Four plastic switch poles are stacked side by side and held together for life by six equal fasteners that run through the whole stack. Design that fastener.

- Length between its two seats: 140.4 mm.
- Holes: tapered by moulding, between 2.13 and 2.4 mm in diameter.
- Seats: flat floors of round sinks, 1 mm deep and 4.3 mm across at the narrowest. Nothing may stand out of them, because other devices sit flush against both sides.
- It goes in from the right and is secured from the left, against polycarbonate that must not crack.
- A push of 150 N on one pole, across the stack, is shared by the six: 25 N each.
- Indoor air in a distribution board, with no service or reopening.
- Quantity: 300,000 a year.

The stack is never reopened, so a rivet does the job with one piece and no thread to work loose. It is cut from brass wire, headed at one end, hollowed at the other and nickel-plated.

The shank is 2 mm, which passes the narrowest 2.13 mm of the holes. In shear, 25 N on 3.1 mm² is only 8 MPa, so the holes set the diameter and not the load.

The right end has a flat head, 3.8 mm across and 0.7 mm high. It lies 0.3 mm below the outer face and has 0.25 mm of room round it in the smallest sink.

Closing the left end is the risk, since the force lands on polycarbonate. That end has a 1.4 mm bore, 2 mm deep past the seat, which leaves a wall of 0.3 mm. Soft brass that thin rolls outward with far less force than a solid end would need. The finished rim is 3.2 mm across and 0.3 mm high, well inside its sink.

The model, in CadQuery:

```python
"""Rivet. Semi-tubular: the flat head lies on the right, and the hollow end is rolled over on the left.

Drawn upright, with z = 0 midway between the seats: +z is the stack's right.
"""

import cadquery as cq

POLES, MODULE = 4, 17.8
PITCH = 2 * MODULE
RIVET_D = 2
RIVET_HEAD = 3.8
RIVET_HEAD_H = 0.7
RIVET_BORE, RIVET_BORE_L, RIVET_RIM, RIVET_RIM_H = 1.4, 2, 3.2, 0.3  # the hollow end, rolled over
SINK = 1
RIVET_GRIP = POLES * PITCH - 2 * SINK

seat = RIVET_GRIP / 2
rivet = (
    cq.Workplane("XY")
    .workplane(offset=-seat)
    .circle(RIVET_D / 2)
    .extrude(RIVET_GRIP)
    .faces(">Z")
    .workplane()
    .circle(RIVET_HEAD / 2)
    .extrude(RIVET_HEAD_H)
    .faces("<Z")
    .workplane()
    .circle(RIVET_RIM / 2)
    .extrude(RIVET_RIM_H)
    .faces("<Z")
    .workplane()
    .hole(RIVET_BORE, RIVET_RIM_H + RIVET_BORE_L)
)

result = rivet
```
